- Drives a robot's slewing gear from a servo motor that stands well above it.
- Datum: the motor's flange face, distances measured along its shaft.
- Motor shaft: 35 mm, from a shoulder at 4 mm to its end at 79 mm, with a 10 × 8 mm key and an M10 thread in the end.
- Mating gear: 104 teeth, module 2.5, 20° pressure angle, teeth from 117 to 141 mm, its axis 160 mm away.
- The pinion goes in with the motor, through a 78 mm hole.
- The slewing reducer's flat face lies across the pinion's end, at 145 mm; nothing may touch it.
- Peak torque about 60 N m, either way, at up to 3,200 rpm.
- Runs in grease.
- Quantity: 300 a year.

A 160 mm centre distance with 104 teeth of module 2.5 leaves 24 teeth. Their tips measure 65 mm and pass the 78 mm hole. The gear lies far beyond the shaft's end, so the pinion is a 139 mm sleeve with teeth on its last 30 mm. That covers the mating gear with 2 mm over on each side at least, and ends at 143 mm, 2 mm short of the reducer's face.

At 60 N m the tooth force is 60 / 0.03 = 2,000 N, about 100 MPa at the tooth root over the 24 mm of contact. Case-hardened 16MnCr5 takes that and resists wear.

The bore fits the shaft over the 75 mm that it reaches in, and from 78 mm on is eased to 36 mm. A 43 mm recess, 23 mm deep, takes a thick washer, so one long M10 pulls the sleeve against the motor's shoulder. The keyway runs right through, so it can be broached. Teeth are hobbed, and the bore is ground after hardening.

The part in build123d (millimetres):

```python
"""Swivel pinion. z = 0 is the end that bears on the shaft's shoulder, 4 mm from the motor's flange face; z runs away from the motor."""

import math
from typing import NamedTuple
from build123d import *

FRONT = (1, 0, 0)
UP = (0, 0, 1)
STOCK = 3
LEAD = 0.5
PITCH = {3: 0.5, 4: 0.7, 5: 0.8, 6: 1, 8: 1.25, 10: 1.5, 12: 1.75, 16: 2, 20: 2.5}
SWIVEL_MODULE = 2.5
SWIVEL_PINION_TEETH = 24


class Seat(NamedTuple):
    """A milled round face or bore. at: the middle of its floor; boss: a spigot that stays; fit: the wall is finished to H7 or h7."""
    name: str
    at: Location
    d: float
    high: float
    fit: bool = False
    boss: float = 0


class Flat(NamedTuple):
    """A face that is milled right across."""
    name: str
    at: Location
    size: tuple
    high: float = STOCK + 1


class Groove(NamedTuple):
    """A circlip's groove in a bore, DIN 472. at: the middle of its lower flank."""
    name: str
    at: Location
    d: float
    wide: float
    bore: float


class Keyseat(NamedTuple):
    """DIN 6885 A. at: the middle of its floor."""
    name: str
    at: Location
    long: float
    wide: float
    high: float


class Holes(NamedTuple):
    """kind: drill, tap or ream. sink: a counterbore (diameter, height) that stands above each place; through: the hole ends in the open."""
    name: str
    places: list
    d: float
    deep: float
    kind: str = "drill"
    sink: tuple = ()
    through: bool = False
    pitch: float = 0

    def thread_pitch(self):
        return self.pitch or PITCH[self.d]

    def core(self):
        """Diameter and depth of the tap drill's hole."""
        return round(self.d - self.thread_pitch() + 0.01, 1), self.deep + 3 * self.thread_pitch()


def cutters(f):
    """What a feature takes away."""
    if isinstance(f, Seat):
        r, b, lead = f.d / 2, f.boss / 2, LEAD * f.fit
        outer = [(r, f.high - lead), (r + lead, f.high)] if lead and not b else [(r, f.high)]
        inner = [(b - lead, f.high), (b, f.high - lead)] if lead and b else [(b, f.high)]
        return [turned([(b, 0), (r, 0), *outer, *inner]).moved(f.at)]
    if isinstance(f, Groove):
        return [turned([(0, 0), (f.d / 2, 0), (f.d / 2, f.wide), (0, f.wide)]).moved(f.at)]
    if isinstance(f, Holes):
        top = [(f.sink[0] / 2, 0), (f.sink[0] / 2, f.sink[1]), (0, f.sink[1])] if f.sink else [(0, 0)]
        core, drilled = f.core() if f.kind == "tap" and not f.through else (0, 0)
        end = [(0, -drilled), (core / 2, -drilled), (core / 2, -f.deep)] if core else [(0, -f.deep)]
        hole = turned([*end, (f.d / 2, -f.deep), (f.d / 2, 0), *top])
        return [hole.moved(at) for at in f.places]
    with BuildPart() as pocket:
        with BuildSketch(Plane(f.at)):
            Rectangle(*f.size) if isinstance(f, Flat) else SlotOverall(f.long, f.wide)
        extrude(amount=f.high + isinstance(f, Keyseat))
    return [pocket.part]


def machine(features):
    """Cuts seats, faces and grooves, then holes, from the part that is being built."""
    for drilled in (False, True):
        tools = [tool for f in features if isinstance(f, Holes) == drilled for tool in cutters(f)]
        if tools:
            add(tools, mode=Mode.SUBTRACT)


def turned(profile):
    """The body that a closed profile (radius, z) sweeps about z."""
    with BuildPart() as body:
        with BuildSketch(Plane.XZ):
            with BuildLine():
                Polyline(*profile, close=True)
            make_face()
        revolve(axis=Axis.Z)
    return body.part


def stepped(steps, lead=LEAD, inside=False):
    """Points (radius, z) along steps (diameter, from, to, and a larger chamfer at the end), with a lead-in on each edge that stands out."""
    points, way = [], -1 if inside else 1
    for k, (d, z0, z1, *bevel) in enumerate(steps):
        end = bevel[0] if bevel else lead
        before, after = (steps[i][0] if 0 <= i < len(steps) else d - 99 * way for i in (k - 1, k + 1))
        r = d / 2
        points += [(r - lead * way, z0), (r, z0 + lead)] if d and (d - before) * way > 3 * lead > 0 else [(r, z0)]
        points += [(r, z1 - end), (r - end * way, z1)] if d and (d - after) * way > 3 * lead > 0 else [(r, z1)]
    return points


class Round(NamedTuple):
    """A turned piece: steps (diameter, from, to) along z, outside and inside; grooves (diameter, from, to) for circlips."""
    outside: list
    inside: list = []
    grooves: list = []
    lead: float = LEAD

    def body(self):
        bore = stepped(self.inside, self.lead, True) if self.inside else [(0, self.outside[0][1]), (0, self.outside[-1][2])]
        with BuildPart() as piece:
            add(turned(stepped(self.outside, self.lead) + bore[::-1]))
            for d, z0, z1 in self.grooves:
                add(turned([(d / 2, z0), (d, z0), (d, z1), (d / 2, z1)]), mode=Mode.SUBTRACT)
        return piece.part


def block(x, y, z, mode=Mode.ADD):
    """A box between two values on each axis."""
    with Locations((sum(x) / 2, sum(y) / 2, sum(z) / 2)):
        Box(x[1] - x[0], y[1] - y[0], z[1] - z[0], mode=mode)


def polar(r, angle, centre=(0, 0)):
    return centre[0] + r * math.cos(math.radians(angle)), centre[1] + r * math.sin(math.radians(angle))


KEYS = {15: (5, 5, 3, 2.3), 20: (6, 6, 3.5, 2.8), 35: (10, 8, 5, 3.3)}  # DIN 6885 by shaft: width, height, depth in the shaft and in the hub


def keyway(shaft, z0, z1):
    """Cuts a hub's keyway from the part that is being built."""
    block((0, shaft / 2 + KEYS[shaft][3]), (-KEYS[shaft][0] / 2, KEYS[shaft][0] / 2), (z0, z1), Mode.SUBTRACT)


def involute(angle):
    return math.tan(angle) - angle


class Motor(NamedTuple):
    """An AC servo. The flange's face lies on z = 0, the shaft points to +z, the sockets to +x."""
    name: str
    bought: str
    square: int
    across: int
    flange: int
    long: int
    cap: tuple
    pilot: tuple
    circle: int
    screw: int
    shaft: tuple  # diameter, shoulder, end
    kilos: tuple  # frame, stator, rotor, brake, encoder, bearing

    def rooms(self):
        """Diameter, from and to of the stator, the brake and the encoder."""
        return (self.across - 16, -0.66 * self.long, -self.flange - 10), (self.across - 36, 10 - self.long, -0.76 * self.long), (self.cap[0] - 14, 4 - self.long - self.cap[1], -self.long - 2)

    def bearings(self):
        return -self.flange - 4, -0.75 * self.long

    def sockets(self):
        """Where the power and the encoder leads are plugged on."""
        return [Plane((self.across / 2 + 34, 0, z * self.long), UP, FRONT).location for z in (-0.55, -0.85)]


LARGE = Motor("Large motor", "AC servo motor 200 V 4.5 kW, 180 frame, 28.6 N m, 4000 rpm at most, with shaft seal, 24 V brake of 43 N m and absolute encoder", 180, 176, 18, 190, (100, 25), (114.3, 3), 200, 12, (35, 4, 79), (6, 8.4, 6, 2.8, 0.3, 0.25))
PINION_LONG, PINION_FACE, PINION_SINK = 139, 30, 23


class Gear(NamedTuple):
    """A spur gear: its turned blank, and involute teeth from z0 to z1 with one tooth on +x."""
    module: float
    teeth: int
    span: tuple
    blank: Round
    shaft: int = 0
    backlash: float = 0.15


def tips(module, teeth):
    return module * (teeth + 2)


SWIVEL_PINION_GEAR = Gear(SWIVEL_MODULE, SWIVEL_PINION_TEETH, (PINION_LONG - PINION_FACE, PINION_LONG),
                          Round([(52, 0, PINION_LONG - PINION_FACE), (tips(SWIVEL_MODULE, SWIVEL_PINION_TEETH), PINION_LONG - PINION_FACE, PINION_LONG)],
                                [(LARGE.shaft[0] + 0.02, 0, 78), (36, 78, PINION_LONG - PINION_SINK), (43, PINION_LONG - PINION_SINK, PINION_LONG)]), LARGE.shaft[0])
g = SWIVEL_PINION_GEAR
cuts = ()

pitch = g.module * g.teeth / 2
pressure = math.radians(20)
base, root, tip = pitch * math.cos(pressure), pitch - 1.25 * g.module, pitch + g.module + 0.4
start = max(base, root)

def gap(r):
    return math.degrees((math.pi * g.module / 2 + g.backlash) / 2 / pitch - involute(pressure) + involute(math.acos(min(base / r, 1))))

with BuildPart() as gear:
    add(g.blank.body())
    with BuildSketch(Plane.XY.offset(g.span[0]), mode=Mode.PRIVATE) as tooth_gap:
        with BuildLine():
            for way in (-1, 1):
                ThreePointArc(*[polar(r, way * gap(r)) for r in (start, (start + tip) / 2, tip)])
            Line(polar(tip, -gap(tip)), polar(tip, gap(tip)))
            Polyline(*dict.fromkeys([polar(start, -gap(start)), polar(root, -gap(start)), polar(root, gap(start)), polar(start, gap(start))]))
        make_face()
    with PolarLocations(0, g.teeth, 180 / g.teeth):
        add(extrude(tooth_gap.sketch, g.span[1] - g.span[0], dir=UP, mode=Mode.PRIVATE), mode=Mode.SUBTRACT)
    if g.shaft:
        keyway(g.shaft, g.blank.outside[0][1], g.blank.outside[-1][2])
    machine(cuts)

result = gear.part
```
